- Foot plate of a steel column that carries a robot arm.
- Datum: column axis, underside of the plate.
- On top, welded: a square tube 150 × 150 × 8 mm, and four ribs 8 mm thick on the middles of its faces, reaching 130 mm from the axis.
- Below: a flat steel deck 10 mm thick with eight M10 threads at x ±150 and 0, y ±145 and 0, none at the centre. The screws are driven from above with a key; their heads are Ø16.
- Worst load: 1,150 N m of tipping moment in any direction.
- Room: 376 mm between the cabinet's side panels, but only 344 mm between their sills, 3 mm thick, which lie on the deck beside the plate's front and rear ends.
- The column's top must come true although the joint is welded.
- Indoors, dry. 300 a year.

What matters here is stiffness at the column's root. I choose S235 plate, 340 × 330 × 15 mm, which welds readily to the tube.

When the column tips, the farthest row of three screws pulls with about 3 × 1,040 N, 70 mm from the tube's face. That bends the plate with 218 N m, and 218,000 / (340 × 15² / 6) = 17 MPa, even without help from the ribs. The plate therefore hardly flexes.

The edge lies 20 mm outside the screw rows, and the width leaves 18 mm to each cabinet panel and 2 mm to each sill, of which the play in the screw holes can take 1 mm. The heads stay at least 7 mm clear of the ribs' tips, so a key goes straight down.

The eight holes are Ø12 for M10, which lets the column shift by 1 mm each way and take up what welding has moved sideways. It doesn't cure a lean: 0.5 mm of lift at one edge of the plate puts the column out by 1.5 mm a metre up. The plate is therefore cut from 18 mm stock, and after welding its underside is milled flat and parallel to the column's top face, down to 15 mm. The eight holes are drilled in a jig. The outline is laser-cut with 10 mm corners, and the finished weldment is powder coated, with the milled underside masked.

The part in CadQuery (millimetres):

```python
"""Sole."""

import cadquery as cq

SOLE, SOLE_BOLTS = (340, 330, 15), (150, 145)


def sole_bolts():
    return [(i * SOLE_BOLTS[0], j * SOLE_BOLTS[1]) for i in (-1, 0, 1) for j in (-1, 0, 1) if i or j]


sole = (
    cq.Workplane("XY")
    .box(*SOLE, centered=(True, True, False))
    .edges("|Z")
    .fillet(10)
    .faces(">Z")
    .workplane(origin=(0, 0, SOLE[2]))
    .pushPoints(sole_bolts())
    .hole(12)
)

result = sole
```
